At the end of each upper arm of a delta robot, a short bar carries the two ball studs on which a pair of forearms swings. Taking the middle of the arm's end tab as datum, the tab is aluminium, 28 mm thick, with a reamed 16 mm bore through it; the ball centres lie 50 mm to each side on the bore's axis, and each stud has a 13 mm collar that seats 14 mm short of its ball centre, with 14 mm of M8 thread behind it. Above the bore, a 6.5 mm radius blends the tab into the arm's round cap; on each face of the tab it begins 7.8 mm from the bore's axis. Each ball loads the bar crosswise with up to 600 N, reversing at every stroke, and with three arms to a robot the yearly need is 150.

The bar moves with the arm, so it is aluminium, here 7075-T6, turned from both ends. Its faces lie 36 mm from the middle, which makes it 72 mm long and puts the ball centres 100 mm apart.

A seat of 15.95 mm is glued into the 16 mm bore. A 19 mm collar next to it stops against the tab, so the bar centres itself lengthwise without a gauge. A plain edge on the collar would meet the blend above the bore and stop 0.23 mm off the tab's face, which would put both balls that far to one side. That edge therefore has a 1 mm chamfer, which leaves 0.04 mm. The rest is 15 mm in diameter: it slides through the bore freely and still backs the stud's 13 mm collar.

At the tab's face, 600 N on a 36 mm lever gives 21.6 N m, or 65 MPa in a solid 15 mm section. The M8 threads are 16 mm deep, and their core holes end before that face. The core hole still runs under the collar's outer corner, where the load gives 62 MPa. A sharp corner would about double that to 125 MPa, so it has a 1 mm radius, which brings the peak down to about 110 MPa. Under a reversing load 6061-T6 bears only some 95 MPa for a long life, so the bar is of 7075-T6, which bears some 160 MPa. The collar's inner corner has to stay sharp to seat on the tab: the 54 MPa there, about doubled to 108 MPa, is also too much for 6061-T6, but not for 7075-T6. Paint covers everything but the threads, the two end faces, where it would creep under the studs' collars and let them work loose, and the seat, where it would spoil the bond.

The part in FreeCAD (millimetres):

```python
"""Elbow crosspiece."""

import math
import FreeCAD as App
import Part
from FreeCAD import Vector

Z = Vector(0, 0, 1)
SIDES = (-1, 1)
PITCH = {3: 0.5, 4: 0.7, 5: 0.8, 6: 1, 8: 1.25, 10: 1.5, 12: 1.75, 16: 2, 20: 2.5}
EASE = 0.05  # play of a spigot in its bore
ROD_GAP = 100
TAB_HALF = 14
STUD_SEAT = 14
STUD_THREAD = 14
BAR_HALF = ROD_GAP / 2 - STUD_SEAT
CROSSPIECE_D = 16
COLLAR_CHAMFER = 1  # clears the blend above the tab's bore to within 0.04
COLLAR_FILLET = 1  # in the outer corner, as the load reverses; the bar is of 7075-T6 for the same reason


def tapped(at, along, d, depth):
    """A blind thread has three pitches of core hole under it."""
    pitch = PITCH[d]
    thread = Part.makeCylinder(d / 2, depth, at, along)
    core = Part.makeCylinder(round(d - pitch, 1) / 2, depth + 3 * pitch, at, along)
    return thread.fuse(core)


def spun(outside):
    """A round piece about Z. The list rises, as (r, z); a third number makes an arc up to that point."""
    points = [(0, outside[0][1]), *outside, (0, outside[-1][1]), (0, outside[0][1])]
    edges = []
    for a, b in zip(points, points[1:]):
        start, end = Vector(a[0], 0, a[1]), Vector(b[0], 0, b[1])
        if len(b) > 2:
            chord = end - start
            sagitta = abs(b[2]) - math.sqrt(b[2] ** 2 - chord.Length ** 2 / 4)
            side = Vector(chord.z, 0, -chord.x).normalize()
            middle = (start + end) * 0.5 + side * math.copysign(sagitta, b[2])
            edges.append(Part.Arc(start, middle, end).toShape())
        else:
            edges.append(Part.LineSegment(start, end).toShape())
    return Part.Face(Part.Wire(edges)).revolve(Vector(0, 0, 0), Z, 360)


def stepped(start, *steps):
    """A profile of plain diameters: each step is (diameter, the z that it reaches)."""
    ends = [start, *(z for _, z in steps)]
    return [(d / 2, z) for (d, _), low, high in zip(steps, ends, ends[1:]) for z in (low, high)]


def chamfered(profile, size=0.5):
    """The same profile with a chamfer at each end."""
    (r0, z0), (r1, z1) = profile[0], profile[-1]
    return [(r0 - size, z0), (r0, z0 + size), *profile[1:-1], (r1, z1 - size), (r1 - size, z1)]


BAR_R, COLLAR_R, COLLAR_END = (CROSSPIECE_D - 1) / 2, (CROSSPIECE_D + 3) / 2, TAB_HALF + 3
COLLAR = [
    (COLLAR_R - COLLAR_CHAMFER, TAB_HALF),
    (COLLAR_R, TAB_HALF + COLLAR_CHAMFER),
    (COLLAR_R, COLLAR_END),
    (BAR_R + COLLAR_FILLET, COLLAR_END),
    (BAR_R, COLLAR_END + COLLAR_FILLET, -COLLAR_FILLET),
]
CROSSPIECE_OUTSIDE = chamfered([
    *stepped(-BAR_HALF, (CROSSPIECE_D - 1, -TAB_HALF)),
    *stepped(-TAB_HALF + 2, (CROSSPIECE_D - EASE, TAB_HALF)),
    *COLLAR,
    (BAR_R, BAR_HALF),
])


def make_elbow_crosspiece():
    bar = spun(CROSSPIECE_OUTSIDE)
    for side in SIDES:
        bar = bar.cut(tapped(Z * (side * BAR_HALF), Z * -side, 8, STUD_THREAD + 2))
    return bar


result = make_elbow_crosspiece()
Part.show(result)
```
